Both ends of a glass capillary have to be sealed while it waits on the shelf, and you're designing the seal. The tube is fused silica with a polyimide coat, 0.36 mm outside and 0.25 mm bore, cut square. Its last few centimetres are loose, so it can be eased aside to reach the end.

Air and damp must stay out of the bore for months. The user pulls the seal off with bare fingers, with between 0.5 and 2 N, and may put it back later. It comes off before the column goes into the oven, so it sees only room temperature. A short piece of tube is always trimmed off before use, so a trace left in the very tip does no harm. We need 40,000 a year, and each should cost next to nothing.

A moulded hole to grip a 0.36 mm tube would need a hair-thin core pin, which would soon bend. So there is no hole. The plug is a solid cylinder of butyl rubber, and the tube's end pushes its own way in. The rubber then closes on the coat all round. Any crumb it leaves in the bore goes with the trimmed piece.

The tip goes 5.5 mm deep, which gives 6.2 mm² of contact. At about 0.5 MPa of grip and a friction of 0.3, the pull is 0.9 N, inside the range asked for. The grip is an estimate, so the pull has to be tested, and so does the tightness over months.

At 8 mm long, the plug leaves 2.5 mm of solid rubber beyond the tip. The 5 mm diameter gives fingers something to hold.

The rubber is butyl, because silicone itself lets air and damp through. At a permeability of about 600 barrer, up to 0.1 cm³ of oxygen a month would seep through a silicone plug into the 0.25 mm bore at each end, and the whole 30 m of bore holds only 1.5 cm³ of gas. Water vapour would pass faster still. Butyl passes less than a hundredth as much of either. That is under 0.001 cm³ of oxygen a month at each end, so six months bring in less than 0.012 cm³, or 0.8% of the bore's gas. Of water, at about 100 barrer and in room air at half humidity, about a microgram a month comes in at each end. The whole bore holds only about 15 µg at that humidity, so after six months it is about half as damp as the room. Butyl thus slows the damp but doesn't keep it out for months, and dry carrier gas has to sweep the bore before the oven is heated. Butyl slackens more than silicone under lasting strain, so the pull is tested again after months on the tube.

It is compression moulded from a plain charge. Both end edges are rounded at 0.5 mm, and the mould parts where a rounding begins.

The model, in build123d:

```python
"""Plug, of butyl rubber."""

from build123d import *

PLUG_D, PLUG_L, PLUG_EDGE = 5, 8, 0.5

with BuildPart() as plug:
    Cylinder(PLUG_D / 2, PLUG_L, align=(Align.CENTER, Align.CENTER, Align.MIN))
    fillet(plug.edges().filter_by(GeomType.CIRCLE), PLUG_EDGE)

result = plug.part
```
